A toy quadcopter's arm is split level at z 16.1; this is the half below, with the leg. Datum: pivot axis, +x along the open arm, z from the ground; mm.

- Upper half: drum radius 3.9, beam 4.2 wide, pod 7.6 across at x 15.56. Its barb, on the pod's outer side, is 1.7 wide, reaches radius 4.35 and tops out at z 17.65. Below the barb the pod's wall reaches down to z 14.7, 76° wide. In the beam a cross rib at x 8.7, 0.8 thick, reaches down to z 15.3 and pinches the leads against this half.
- Motor 6.0 across, bottom at z 8.3. Two 0.5 leads run from there to the body, past the pivot, and must not touch the post.
- Post 3.4, its foot 4.6 up to z 12.9. Round it, on a face at z 12.2, three teeth 120° apart, the first on +x: crests 0.7 wide at z 12.7, flanks 45° on the clockwise side, seen from above, and 30° on the other. A spring presses the arm down on them with 4 N. They must hold the arm at 0° and 118° (anticlockwise).
- Rubber foot: 2.0 stem, 1.2 long, shoulder at z 3.8.
- 10 N sideways on the pod; a wall bears on the open arm's side from 3.5 to 5.4 from the pivot.
- Yearly: 400,000.

The leads decide most of this shape. They leave under the motor, climb a narrow duct on the leg's inner side, run along the beam and lie in a groove round a sleeve of 2.4 mm radius, which keeps them off the post. A slot in the drum's wall lets them out to the body.

The leg closes the pod, with a ledge 0.2 mm below the motor so that a long can doesn't hold the halves apart. Its 1.2 mm floor takes the foot's stem in a 1.9 mm hole.

Under the drum are two sets of three notches, only 2° apart: after 118° each notch meets the next tooth.

A 0.7 mm loop rides 0.36 mm over the barb, once, at assembly. With 3.2 mm from its root to the bar, I estimate 1.5 × 0.7 × 0.36 / 3.2², about 3.7 % strain; the curve of its legs adds to that, and the give of the pod's wall takes some off. Dry PA6 bears only about 4 % once, so the arms must take up moisture (be conditioned) before they are snapped together, and the snap is still to be tested. The finger's 10 N bends the beam at the wall to about 11 MPa. The mould's steel passes up through the loop's eye, so no slide is needed.

CAD program (CadQuery, mm):

```python
"""Lower arm."""

from math import cos, hypot, radians, sin, tan
import cadquery as cq

PIVOT_XY = 16.5
ROTOR_XY = 27.5
FOLD = 118
PIVOT_R = hypot(PIVOT_XY, PIVOT_XY)
ARM_L = hypot(ROTOR_XY, ROTOR_XY) - PIVOT_R
DRAFT = 1
SLIM_DRAFT = 0.6
PLAY = 0.1  # a side, in the pivots' journals and at locating faces
END_PLAY = 0.15
LEAD_IN = 0.3
BLEND = 0.3  # of inside corners and of the arms' edges
CAP_R = 5
EAR_TOP = 12.2
POST_D = 3.4
BOSS_D, BOSS_TOP = 4.6, 12.9  # foot of the post, round the screw's head
TEETH, TOOTH_TOP_W, LIFT = 3, 0.7, 0.35  # the arm rises by LIFT as it leaves its notches
OPEN_FLANK, FOLDED_FLANK = 45, 30
ARM_WALL = 0.8  # the pods are too slim for ABS to fill, so the arms are nylon
DRUM_R = 3.9
ARM_W = 4.2
ARM_Z = EAR_TOP + END_PLAY
ARM_SEAM_Z = 16.1
JOURNAL_R, SLEEVE_R = POST_D / 2 + PLAY, 2.4  # the sleeve keeps the motor leads off the post, and is their spool
SLOT_FROM, SLOT_TO, SLOT_Z = 60, 225, 14.85  # way out for the motor leads; SLOT_Z is the floor of their groove
GRIP_X = 8.7
POD_R = 3.8
POD_TOP = 23.1
LEG_WAIST_Z, LEG_END_R, LEG_Z, LEG_EDGE = 7.8, 3.1, 3.8, 0.7
DUCT_W, DUCT_OUT, DUCT_Z = 2.9, 5.1, 6.7
COLLAR_W = 3.9  # flat-sided step between the leg and its duct
LOOP_ANGLE, LOOP_OUT, LOOP_TOP = 60, 0.85, 18.8
LOOP_Z, LOOP_HEEL_Z, LOOP_ROOT_Z = 13.7, 14.1, 14.6
LOOP_EYE_W, LOOP_EYE_TOP = 2, 17.8
TONGUE_ANGLE = 80  # the upper half reaches down behind the loop
STEM_D = 2
STEM_L = 1.2
STEM_GRIP = 0.1
MOTOR_D = 6
MOTOR_L = 14
MOTOR_Z = POD_TOP - ARM_WALL
MOTOR_BORE_R = (MOTOR_D + PLAY) / 2
MOTOR_FLOAT = 0.2  # over the leg's ledge, so that a long can lets the catch close


def polar(r, angle):
    return (r * cos(radians(angle)), r * sin(radians(angle)))


def block(x0, x1, y0, y1, z0, z1):
    """A box between its limits."""
    return cq.Workplane("XY").box(x1 - x0, y1 - y0, z1 - z0, centered=False).translate((x0, y0, z0))


def drafted(x0, x1, width, z0, z1):
    """A bar along x, full size at z0 and drawn in toward z1."""
    return (
        cq.Workplane("XY", origin=((x0 + x1) / 2, 0, z0))
        .rect(x1 - x0, width)
        .extrude(z1 - z0, taper=SLIM_DRAFT)
    )


def upright(angle=0, x=0):
    """The workplane of (radius, z) through the upright at x, facing out at an angle."""
    return cq.Workplane(cq.Plane(origin=(x, 0, 0), xDir=(*polar(1, angle), 0), normal=(*polar(1, angle - 90), 0)))


def turned(outline, start=0, end=360, x=0):
    """An outline of (radius, z) turned about the upright through x, from one angle to another."""
    return upright(start, x).polyline(outline).close().revolve(end - start, (0, 0), (0, 1))


def band(r0, r1, z0, z1):
    """The outline of a plain ring, for turned()."""
    return [(r0, z0), (r1, z0), (r1, z1), (r0, z1)]


def lean(height, angle=DRAFT):
    """How far a drafted wall moves over its height."""
    return height * tan(radians(angle))


def tooth(more=0):
    """A detent tooth along +x. With more it is longer and higher between the same two flanks, and cuts a notch."""
    crest = ARM_Z + LIFT
    flank = lambda side, angle, z: (side * (TOOTH_TOP_W / 2 + (crest - z) / tan(radians(angle))), z)
    return (
        cq.Workplane("YZ")
        .workplane(offset=BOSS_D / 2 - LEAD_IN - more)
        .polyline([flank(-1, OPEN_FLANK, EAR_TOP), flank(1, FOLDED_FLANK, EAR_TOP),
                   flank(1, FOLDED_FLANK, crest + more), flank(-1, OPEN_FLANK, crest + more)])
        .close()
        .extrude(DRUM_R - PLAY - BOSS_D / 2 + LEAD_IN + 2 * more)
    )


def blended(body, z):
    """Rounds the edges at z, except the one at the motor's axis."""
    return (
        body.edges()
        .filter(lambda e: abs(e.Center().z - z) < PLAY and e.Center().x < ARM_L - PLAY)
        .fillet(BLEND)
    )


def arm_body(z):
    """Drum and beam up to the motor's axis, from the arm's seam to z."""
    drum = cq.Workplane("XY", origin=(0, 0, ARM_SEAM_Z)).circle(DRUM_R).extrude(z - ARM_SEAM_Z, taper=SLIM_DRAFT)
    return blended(drum.union(drafted(0, ARM_L, ARM_W, ARM_SEAM_Z, z)), z)


def channel(z, start, inset=ARM_WALL):
    """The hollow of the beam, from the arm's seam to z, and from start to the motor's axis."""
    return blended(drafted(start, ARM_L, ARM_W - 2 * inset, ARM_SEAM_Z, z), z)


def leg():
    """The pod below the seam: nearly straight down to its waist, then drawn in toward the foot."""
    waist = (POD_R - lean(ARM_SEAM_Z - LEG_WAIST_Z, SLIM_DRAFT), LEG_WAIST_Z)
    outline = (
        cq.Workplane("XY")
        .moveTo(LEG_END_R, LEG_Z)
        .lineTo(0, LEG_Z)
        .lineTo(0, ARM_SEAM_Z)
        .lineTo(POD_R, ARM_SEAM_Z)
        .lineTo(*waist)
        .tangentArcPoint((LEG_END_R, LEG_Z), relative=False)
        .close()
    )
    section = (
        cq.Sketch()
        .face(outline.val())
        .vertices(cq.selectors.NearestToPointSelector((LEG_END_R, LEG_Z, 0)))
        .fillet(LEG_EDGE)
    )
    return upright(x=ARM_L).placeSketch(section).revolve(360, (0, 0), (0, 1))


def duct(inset=0):
    """Brings the leads from under the motor up into the beam."""
    return drafted(ARM_L - DUCT_OUT + inset, ARM_L, DUCT_W - 2 * inset, ARM_Z + ARM_WALL, DUCT_Z + inset)


def leg_notches():
    """Cut down from the seam: the leads' slot and the room behind the loop."""
    return [turned(band(SLEEVE_R + LEAD_IN, DRUM_R + PLAY, SLOT_Z, ARM_SEAM_Z), SLOT_FROM, SLOT_TO),
            turned(band(0, POD_R + END_PLAY, LOOP_ROOT_Z, ARM_SEAM_Z), -TONGUE_ANGLE / 2, TONGUE_ANGLE / 2, ARM_L)]


def snap_loop():
    """Two legs that grow out of the pod's wall, and a bar that rides over the barb."""
    inner, outer, slant = POD_R + END_PLAY, POD_R + LOOP_OUT, lean(LOOP_TOP - LOOP_ROOT_Z, SLIM_DRAFT)
    outline = [(POD_R - ARM_WALL / 2, LOOP_Z), (POD_R - PLAY, LOOP_Z), (outer, LOOP_HEEL_Z), (outer + slant, ARM_SEAM_Z), (outer, LOOP_TOP - LEAD_IN), (outer - LEAD_IN, LOOP_TOP),
               (inner + 2 * PLAY, LOOP_TOP), (inner + slant, LOOP_TOP - LEAD_IN), (inner, LOOP_ROOT_Z), (POD_R - ARM_WALL / 2, LOOP_ROOT_Z)]
    section = (
        cq.Sketch()
        .polygon(outline + outline[:1])
        .vertices(cq.selectors.NearestToPointSelector((inner, LOOP_ROOT_Z, 0)))
        .fillet(BLEND)
    )
    return (
        upright(-LOOP_ANGLE / 2, ARM_L)
        .placeSketch(section)
        .revolve(LOOP_ANGLE, (0, 0), (0, 1))
        .cut(block(ARM_L, ARM_L + 2 * POD_R, -LOOP_EYE_W / 2, LOOP_EYE_W / 2, LOOP_Z, LOOP_EYE_TOP))
    )


seat_z, bore, floor = MOTOR_Z - MOTOR_L - MOTOR_FLOAT, MOTOR_BORE_R, LEG_Z + STEM_L
hole, mouth = (STEM_D - STEM_GRIP) / 2, bore + lean(ARM_SEAM_Z - seat_z, SLIM_DRAFT)
boss, boss_top = BOSS_D / 2 + END_PLAY, BOSS_TOP + END_PLAY

arm = arm_body(ARM_Z).union(leg()).union(duct())
arm = arm.union(drafted(ARM_L - DRUM_R, ARM_L, COLLAR_W, ARM_Z + ARM_WALL, DUCT_Z))  # collar
arm = arm.cut(channel(ARM_Z + ARM_WALL, DRUM_R + ARM_WALL)).cut(duct(ARM_WALL))
arm = arm.union(block(GRIP_X - ARM_WALL / 2, GRIP_X + ARM_WALL / 2, (ARM_WALL - ARM_W) / 2, (ARM_W - ARM_WALL) / 2, ARM_Z + ARM_WALL / 2, SLOT_Z))  # rib under the leads
arm = arm.cut(turned([(0, LEG_Z), (hole + LEAD_IN, LEG_Z), (hole, LEG_Z + LEAD_IN), (hole, floor), (LEG_END_R - ARM_WALL, floor), (bore - ARM_WALL / 2, LEG_WAIST_Z), (bore - ARM_WALL / 2, seat_z),
                      (bore, seat_z), (mouth, ARM_SEAM_Z - LEAD_IN), (mouth + 2 * PLAY, ARM_SEAM_Z), (0, ARM_SEAM_Z)], x=ARM_L))
arm = arm.cut(turned([(0, ARM_Z), (boss + PLAY, ARM_Z), (boss, ARM_Z + PLAY), (boss, boss_top), (JOURNAL_R + LEAD_IN, boss_top), (JOURNAL_R, boss_top + LEAD_IN),  # journal
                      (JOURNAL_R, ARM_SEAM_Z), (0, ARM_SEAM_Z)]))

groove_w = ARM_W - 2 * ARM_WALL - PLAY
groove = (  # for the leads, round the sleeve and out into the beam
    cq.Workplane("XY", origin=(0, 0, SLOT_Z))
    .circle(DRUM_R - ARM_WALL)
    .extrude(ARM_SEAM_Z - SLOT_Z)
    .union(block(0, CAP_R, -groove_w / 2, groove_w / 2, SLOT_Z, ARM_SEAM_Z))
    .edges("|Z")
    .edges("<X")
    .fillet(ARM_WALL)
    .cut(turned(band(0, SLEEVE_R, SLOT_Z, ARM_SEAM_Z)))
)
arm = arm.cut(groove)
for notch in leg_notches():
    arm = arm.cut(notch)
arm = arm.union(snap_loop())
for angle in (0, 360 / TEETH - FOLD):  # each notch meets one tooth when open, and the next when folded
    for i in range(TEETH):
        arm = arm.cut(tooth(END_PLAY).rotate((0, 0, 0), (0, 0, 1), angle + i * 360 / TEETH))

result = arm
```
